In this ion pump, two like sheets face to face form a pair of cathodes at each end of the discharge cells. That makes 6,000 sheets a year.

Origin: centre of the cell pattern, in the plane where the two sheets meet.

- **Cells:** 22 earthed tubes, 19 mm across, in touching columns of 4, 5, 4, 5 and 4 along y. They end 7.5 mm from the plane.
- **Function:** ions from each cell must graze metal that binds gas when sputtered. Argon must fly on to the wall behind.
- **Wall:** 7 mm beyond the plane, sagging 0.4 mm inward. The earthed side walls, at x ±63 and y ±56, run into it with a 7.5 mm inside radius at one end of the cells.
- **Supports:** live brackets, 76 mm long, with M3 threads at x ±50.8, y ±31; a 10 mm wide terminal with one at x 0, y -46. The sheets meet there. At one end of the cells a live clip straddles the terminal and reaches x ±6.0 where it passes the near sheet.
- **Earthed stilts:** x ±42.4 to ±43.4, y ±43 to ±48.
- **Voltage:** 7.7 kV; keep 3.5 mm of vacuum.
- **Bake:** 350 °C.

Titanium binds gas when sputtered, so the sheet is titanium grade 2, 0.5 mm thick. At 6,000 a year with 132 blades each, a progressive die pays.

Six upright blades stand round a star-shaped opening at every cell. Ions graze them, and argon passes through to the wall. The star is turned 15° from the sheet's axes. A second sheet, flipped over, therefore puts its blades midway between the first ones, and one die makes both.

The pair is 6 mm high. This leaves 7 - 3 - 0.4 = 3.6 mm to the sagging wall; a pair of 7 mm would leave 3.1 mm. Blades 5 mm high stop 0.5 mm short of the facing sheet. They slope down toward the cell's axis, which leaves a strip about 1 mm wide to carry the next blade. The bend radius is 1 mm, twice the thickness.

Feet at both sides and a tongue step up to meet the other sheet at the supports. Their 3.8 mm holes give the M3 screws play. The corners are cut off to clear the earthed stilts by 3.9 mm. The sheet's ends, at y ±50, clear the inside radius of the wall by 3.7 mm. The notch round the tongue is 12.5 mm wide and leaves the clip 0.2 mm a side; both are live, so a touch does no harm.

The model, in build123d:

```python
"""Cathode sheet. Its outer face lies on z = 0 and its blades point to +z; the two sheets meet at z = 3."""

from math import pi, radians, sin, tan
from build123d import *

CELL_D = 19
CELL_COLUMNS = (4, 5, 4, 5, 4)
COLUMN = CELL_D * sin(radians(60))
CELLS = [((i - 2) * COLUMN, (k - (n - 1) / 2) * CELL_D) for i, n in enumerate(CELL_COLUMNS) for k in range(n)]
SCREEN_X = 2 * COLUMN + CELL_D / 2
SCREEN_T = 1
POST_L = 11
BUSH_L = 4.6
BUSH_SEAT = 4.4
POST_END = POST_L / 2 - BUSH_SEAT + BUSH_L
SHIELD_T = 0.5
FOOT_HOLE = 3.8
BRACKET_T = 1.5
BRACKET_L = 76
BRACKET_HOLE = 6.5
BRACKET_PITCH = 62
POST_X = SCREEN_X + SCREEN_T + SHIELD_T + POST_END
BRACKET_X = POST_X + POST_END + SHIELD_T + BRACKET_T
TERMINAL_Y = -52.5
TERMINAL_W = 10
CATHODE_H = 6
SHEET_T = 0.5
SHEET_R = 1
BEND_K = 0.4
SHEET_L, SHEET_SHOULDER, FOOT_STEP, FOOT_END, STEP_ANGLE, STEP_LEAD = 100, 27, 44.5, 55, 60, 2
TONGUE_STEP, TONGUE_GAP, PILOT_D, PILOT_Y = 40, 12.5, 4, 44
BLADES, BLADE_TURN, BLADE_IN, BLADE_OUT, BLADE_H, RELIEF_W = 6, 15, 3.3, 7.9, 5, 0.8
RAY = SHEET_T / 2 + SHEET_R  # half width of a star's ray
BLADE_BEND = pi / 2 * (SHEET_R + BEND_K * SHEET_T)
BLADE_RISE = BLADE_H - SHEET_R - SHEET_T + BLADE_BEND - 2 * RAY
BLADE_KNEE = BLADE_IN + BLADE_RISE * tan(radians(30))
BLADE_RELIEF = [(BLADE_OUT, -RAY - SHEET_T / 2), (BLADE_OUT + RELIEF_W, -RAY - SHEET_T / 2), (BLADE_OUT + RELIEF_W, RAY), (BLADE_OUT, RAY)]
BLADE_SLIT = [(BLADE_OUT, RAY), (BLADE_OUT, RAY + BLADE_RISE), (BLADE_KNEE, RAY + BLADE_RISE), (BLADE_IN, RAY)]
CATHODE_HOLES = [(x * (BRACKET_X - BRACKET_HOLE), y * BRACKET_PITCH / 2) for x in (1, -1) for y in (1, -1)] + [(0, TERMINAL_Y + BRACKET_HOLE)]


def step_line(at, end):
    """Middle line of a cathode foot, which steps up to meet the foot of the facing sheet."""
    low, high = SHEET_T / 2, (CATHODE_H - SHEET_T) / 2
    run = (high - low) / tan(radians(STEP_ANGLE))
    return [(at - STEP_LEAD, low), (at - run / 2, low), (at + run / 2, high), (end, high)]


def strip(line, t, radius, width):
    """Sheet bent along a middle line in x and z, its width along y."""
    with BuildPart() as p:
        with BuildSketch(Plane.XZ):
            with BuildLine():
                FilletPolyline(line, radius=radius + t / 2)
            trace(line_width=t)
        extrude(amount=width / 2, both=True)
    return p.part


def blade():
    """One upright radial blade with its bend, sloping down toward the cell's axis."""
    with BuildPart() as p:
        with BuildSketch(Plane.XZ.offset(RAY)), Locations((BLADE_IN, 0)):
            Rectangle(BLADE_OUT - BLADE_IN, SHEET_T, align=Align.MIN)
        revolve(axis=Axis((0, -RAY, SHEET_T + SHEET_R), (1, 0, 0)), revolution_arc=90)
        with BuildSketch(Plane.XZ):
            Polygon((BLADE_IN, SHEET_T + SHEET_R), (BLADE_OUT, SHEET_T + SHEET_R), (BLADE_OUT, BLADE_H),
                    (BLADE_KNEE, BLADE_H), (BLADE_IN, BLADE_H - BLADE_RISE), align=None)
        extrude(amount=SHEET_T / 2, both=True)
    return p.part


SHEET_HALF = [(TONGUE_GAP / 2, STEP_LEAD - TONGUE_STEP), (TONGUE_GAP / 2, -SHEET_L / 2), (SHEET_SHOULDER, -SHEET_L / 2),
              (FOOT_STEP - STEP_LEAD, -BRACKET_L / 2), (FOOT_STEP - STEP_LEAD, BRACKET_L / 2), (SHEET_SHOULDER, SHEET_L / 2)]

with BuildSketch() as star, PolarLocations(0, BLADES, BLADE_TURN):
    Polygon((0, -RAY), (BLADE_OUT, -RAY), *BLADE_RELIEF, *BLADE_SLIT[1:], (0, RAY), align=None)
with BuildPart() as p:
    with BuildSketch():
        Polygon(*SHEET_HALF, *[(-x, y) for x, y in reversed(SHEET_HALF)], align=None)
        with Locations(CELLS):
            add(star.sketch, mode=Mode.SUBTRACT)
    extrude(amount=SHEET_T)
    with PolarLocations(0, 2):
        add(strip(step_line(FOOT_STEP, FOOT_END), SHEET_T, SHEET_R, BRACKET_L))
    add(strip(step_line(TONGUE_STEP, SHEET_L / 2), SHEET_T, SHEET_R, TERMINAL_W), rotation=(0, 0, -90))
    with Locations(CATHODE_HOLES):
        Hole(FOOT_HOLE / 2)
    with Locations((0, PILOT_Y)):
        Hole(PILOT_D / 2)
    with Locations(CELLS), PolarLocations(0, BLADES, BLADE_TURN):
        add(blade())

result = p.part
```
